- Closes the nose of a small rover's welded aluminium hull and carries the two front legs of its tube cage.
- Datum: centre of the nose, on its outer face. Left and right are as seen from the front. In plan the outside runs straight to 131 mm each side, then back to corners at 195 across and 43 rearward.
- 2 mm roof and floor sheets are welded along top and bottom. Their insides are 39 mm above and below centre at the nose, 55 mm at the rear corners.
- A 6 mm side plate is welded at each rear corner, and runs rearward from there, 15 degrees inward.
- Each cage leg ends in a 46 mm flange centred 108 mm left or right, at mid height, with five M3 screws on a 39 mm circle. The sixth place, at the top, is empty because the leg bends up there.
- A 5 mm cable enters the right leg through a grommet for a 13 mm hole.
- The left leg brings up to 10 N m about the cross axis.
- Fine dry sand outside; two a year.

Three flat plates would need two more seams right beside the cage feet, so the wall is one laser-cut blank with two bends of 34 degrees. 5052-H32 folds at an inside radius equal to its 3 mm thickness and welds well; 6061-T6 would tend to crack in that bend.

The blank is 79 mm high across the nose and widens to 110 mm at its ends, following the roof and floor. Each end runs about 1 mm past the outside corner, to meet the side plate.

Each foot gets five 4.2 mm holes for M3 clinch nuts, so its screws go in from outside. The outermost holes end only about 2 mm from the start of the bend and would be pulled oval, so the foot holes are drilled after folding. The 13 mm cable hole sits in the middle of the right foot, well clear of the bend, and is cut with the blank.

The part in CadQuery (millimetres):

```python
"""Front wall. The outer face is z = 0, and z runs rearward; x runs to the right as seen from the front, and y runs down."""

import math
import cadquery as cq

CLINCH_HOLE = 4.2
WALL = 3
BEND_R = 3
NOSE_HALF, CHEEK = 131, (195, 43)  # corners in plan
SKEW = 15
ROOF, ROOF_FROM, ROOF_TO = 73, 93, 196  # inside the shells; the bottom mirrors the top
NOSE_SLOPE, TAIL_SLOPE = 20, 12
SHELL_INSET = 0.8  # leaves a corner for the weld
GROMMET_HOLE = 13
FOOT_PCD = 39
FOOT_PLACES = 6
HOOP_X = 108


def sin(a):
    return math.sin(math.radians(a))


def cos(a):
    return math.cos(math.radians(a))


def tan(a):
    return math.tan(math.radians(a))


def circle_of(pcd, count, start=0, skip=(), about=(0, 0)):
    return [(about[0] + pcd / 2 * cos(start + 360 * k / count), about[1] + pcd / 2 * sin(start + 360 * k / count))
            for k in range(count) if k not in skip]


CHEEK_ANGLE = math.degrees(math.atan2(CHEEK[1], CHEEK[0] - NOSE_HALF))
CHEEK_L = math.dist((NOSE_HALF, 0), CHEEK)


def roof(y):
    """Height of the shell's inside."""
    return ROOF - max(ROOF_FROM - y, 0) * tan(NOSE_SLOPE) - max(y - ROOF_TO, 0) * tan(TAIL_SLOPE)


FRONT_FEET = [at for side in (-1, 1) for at in circle_of(FOOT_PCD, FOOT_PLACES, -90, (0,), (side * HOOP_X, 0))]

c, s = cos(CHEEK_ANGLE), sin(CHEEK_ANGLE)
lap = WALL / tan(90 + SKEW - CHEEK_ANGLE)  # as far as the side plate's corner
level = 2  # the edge stays level this far past the corner, clear of the bend
nose_height, cheek_height = roof(SHELL_INSET), roof(CHEEK[1] + SHELL_INSET)

# nose with both bends, seen in plan
half = [
    (NOSE_HALF, 0),
    (NOSE_HALF + level * c, level * s),
    (NOSE_HALF + level * c - WALL * s, level * s + WALL * c),
    (NOSE_HALF - WALL * tan(CHEEK_ANGLE / 2), WALL),
]
nose = (
    cq.Workplane("XZ")
    .polyline(half + [(-x, z) for x, z in half[::-1]])
    .close()
    .extrude(nose_height, both=True)
)
nose = nose.faces("-Z").edges("|Y").fillet(BEND_R + WALL)
nose = nose.faces("+Z").edges("|Y").fillet(BEND_R)

# cheeks, drawn on their outer face from the sharp corner
cheek = (
    cq.Workplane(cq.Plane(origin=(NOSE_HALF, 0, 0), xDir=(c, 0, s), normal=(-s, 0, c)))
    .polyline([
        (level, nose_height),
        (CHEEK_L + lap, cheek_height),
        (CHEEK_L + lap, -cheek_height),
        (level, -nose_height),
    ])
    .close()
    .extrude(WALL)
)

feet = cq.Workplane("XY").pushPoints(FRONT_FEET).circle(CLINCH_HOLE / 2).extrude(WALL)
grommet = cq.Workplane("XY").center(HOOP_X, 0).circle(GROMMET_HOLE / 2).extrude(WALL)

result = nose.union(cheek).union(cheek.mirror("YZ")).cut(feet).cut(grommet)
```
